Please design the rear lid for a drone's LED lamp. There are two lamps, mirror images of each other, and one lid should fit both: 600 a year.

Datum: centre of the lamp's rear face, x along the lamp, z up. The face is 38 mm wide. The frame plate lies 15.5 mm below the centre, and the lid must not touch it.

In the middle, a finned heat sink 23 mm long ends flush with the face; its slots run along x, open to the rear. It has M2 threads at (0, ±12.2). At one end, from 11.5 to 17.5 mm out, a fan 25 mm high stands loose in a pocket and blows into the slots. Two fan leads leave there. Six more leads, up to 1.1 mm thick, leave at the other end and must not pull on their solder joints. The harness is soldered and tested, plug included, before the lid goes on. The sink may reach 80 °C.

Without a lid the fan's air would escape from the slots at once, so a flat wall has to lie right across the fins and turn them into ducts. It is 1.2 mm of PA12, 36 x 30.4 mm, which leaves 0.3 mm to the frame plate. A rim 1.8 mm high on the outer side stiffens it.

The leads already carry their plug, so they cannot be threaded through a hole. Each end has a window 4 mm wide and 20 mm high, and its lower half is notched out to the lid's edge. The leads are laid into these notches from the ends as the lid goes on. Above and below the window, the wall still covers the fan's frame and keeps it in its pocket. With windows at both ends, the same lid fits left and right lamps.

A small bridge near the middle takes a 2.5 mm cable tie, which holds the six leads from the far end and takes any pull on them. Two M2 screws fix the lid to the sink. Powder printing forms the bridge without tooling.

The model, in CadQuery:

```python
"""Pod lid. Closes the fins into ducts and keeps the fan in; a tie on its bridge takes the pull off the LEDs' leads. Both windows are notched to the edge, so it goes on over the finished harness. y runs to the rear, and the origin lies 13 mm in front of the centre of the lamp's rear face."""

import cadquery as cq

TIE_SPAN = 3
TIE_WAY = (3.1, 1.3)
CLEAR_M2 = 2.6
POD_BACK = 13
POD_LID, LID_WALL, LID_RIM = (36, 30.4), 1.2, 1.8
LID_SCREWS = [(0, s * 12.2) for s in (-1, 1)]
LID_WINDOW, LID_TIE_Z = (12.5, 16.5, 10), -5  # from, to, half height; the lower half is open to the lid's edge
BOTH = (-1, 1)


def across(y):
    """The plane across the product at y, with x and z as its axes; its normal points forward."""
    return cq.Workplane("XZ", origin=(0, y, 0))


(width, height), (near, far, half), face = POD_LID, LID_WINDOW, POD_BACK + LID_WALL

lid = across(POD_BACK).rect(width, height).extrude(-LID_WALL - LID_RIM).edges("|Y").fillet(1)
recess = across(face).rect(2 * far, height - 1.8).extrude(-LID_RIM).edges("|Y").fillet(0.5)
lid = lid.cut(recess)

# windows, notches, bridge and holes
windows = (
    across(POD_BACK)
    .pushPoints([(s * (near + far) / 2, 0) for s in BOTH])
    .rect(far - near, 2 * half)
    .extrude(-LID_WALL)
)
notches = (
    across(POD_BACK)
    .pushPoints([(s * (near + width / 2) / 2, -half / 2) for s in BOTH])
    .rect(width / 2 - near, half)
    .extrude(-LID_WALL - LID_RIM)
)
bridge = across(face).center(0, LID_TIE_Z).rect(6, TIE_SPAN).extrude(-TIE_WAY[1] - LID_WALL)
tie_way = across(face).center(0, LID_TIE_Z).rect(TIE_WAY[0], 2 * TIE_SPAN).extrude(-TIE_WAY[1])
holes = across(POD_BACK).pushPoints(LID_SCREWS).circle(CLEAR_M2 / 2).extrude(-LID_WALL)

lid = lid.cut(windows).cut(notches).union(bridge).cut(tie_way).cut(holes)

result = lid
```
